- Keeps a steel pin from pressing on the porcelain roof of the blind hole it is cemented into.
- Datum: the roof of the hole. It is flat over the middle 21 mm, then curves down.
- The pin's end is a dome of 50 mm radius, 27 mm across, with its crown 1.9 mm below the roof.
- It is sunk with the pin into wet mortar, later steam-cured, which must not fill the space between crown and roof.
- In service the pin grows by a few hundredths of a millimetre between -30 and +50 °C. The pad carries none of the line's pull.
- Sealed in for 30 years, out of reach.
- 500,000 a year, at next to no cost.

The pad only has to give way by hundredths of a millimetre and keep mortar out, so a soft sheet material is enough. Cork compresses without bulging much sideways, which suits a closed space. A steel-rule die cuts plain discs from stock sheet.

I make it 20 mm across, so it stays on the 21 mm flat of the roof. The gap to the dome is 1.9 mm in the middle and 2.9 mm at the disc's edge. At 3 mm thick, the cork is squeezed by 1.1 mm at the centre and still just touches at its edge. That holds only once the pin is fully down: on its way through the wet mortar, a flat disc stands 1 mm off the dome at its edge and lets mortar in behind it. So the cork must be glued to the dome over its whole face, edge included, before the pin is sunk.

CAD program (build123d, mm):

```python
"""Cushion. Its top, at z = CORK_T, lies against the roof of the hole; the pin's dome presses on it from below."""

from build123d import *

CORK_D, CORK_T = 20, 3

with BuildPart() as cushion:
    with BuildSketch():
        Circle(CORK_D / 2)
    extrude(amount=CORK_T)

result = cushion.part
```
